A push handle is screwed to the 1.2 mm side panel of a tool cabinet, and behind each of its two ends a piece is needed that keeps the panel from buckling; 4,000 a year. Heights count from the body's underside: the cabinet's floor has a lip against the panel up to 68 mm, the top's underside is at 756.8 mm, and a drawer wall stands 47 mm inside the panel. The handle's end plate is 50 mm wide and takes two M6 screws at 668 and 724 mm, which can't be reached from inside once the cabinet is closed. Each end may see 250 N up or down, acting 70 mm outside the panel's inner face, or 150 N inward.

The lift is the worst case. Even if a strip of panel 200 mm wide shared the moment, 1.2 mm sheet would see about 360 MPa, so the moment has to go to the cabinet's floor and top.

I run a channel nearly the full height, from 71 to 753.8 mm, 3 mm clear of the lip and of the top. It is 50 mm wide, as wide as the handle's plate, with 25 mm legs, in 2 mm S235. Its centroid lies 7 mm inside the panel, so the moment is 250 N x 77 mm = 19 Nm. With about 630 mm³ at the screw holes, that is 31 MPa.

The two 7 mm holes take M6 screws into weld nuts on the inside, so nobody has to reach in with a spanner. The channel is laser cut, folded, spot welded to the panel and powder coated with the body, threads masked.

CAD program (CadQuery, mm):

```python
"""Handle stiffener. A channel inside the side, behind each plate of the handle; it leads the handle's moment to top and bottom."""

import cadquery as cq

T = 1.2  # body
THICK = 2  # the stiffener's sheet
FLANGE = 16  # returns and laps for spot welds
RELIEF = 3  # the channel ends this far short of the floor's lip and of the top
HEIGHT = 758
SILL = 52
HANDLE_Z = 696
PLATE_W = 50
SCREW_PITCH = 56
STIFFENER_LEG = 25


def channel(width, legs, start, end, t=T):
    """Channel whose back lies on the XZ plane, running from start to end along Z."""
    radius = 1.5 * t  # middle line of the bend
    outside = (
        cq.Workplane("XY", origin=(0, 0, start))
        .box(width, legs, end - start, centered=(True, False, False))
        .edges("|Z and <Y")
        .fillet(radius + t / 2)
    )
    inside = (
        cq.Workplane("XY", origin=(0, t, start))
        .box(width - 2 * t, legs - t, end - start, centered=(True, False, False))
        .edges("|Z and <Y")
        .fillet(radius - t / 2)
    )
    return outside.cut(inside)


screw_holes = (
    cq.Workplane("XZ", origin=(0, 0, HANDLE_Z))
    .rarray(1, SCREW_PITCH, 1, 2)
    .circle(7 / 2)
    .extrude(-THICK)
)

stiffener = channel(
    PLATE_W, STIFFENER_LEG, SILL + FLANGE + RELIEF, HEIGHT - T - RELIEF, THICK
).cut(screw_holes)

result = stiffener
```
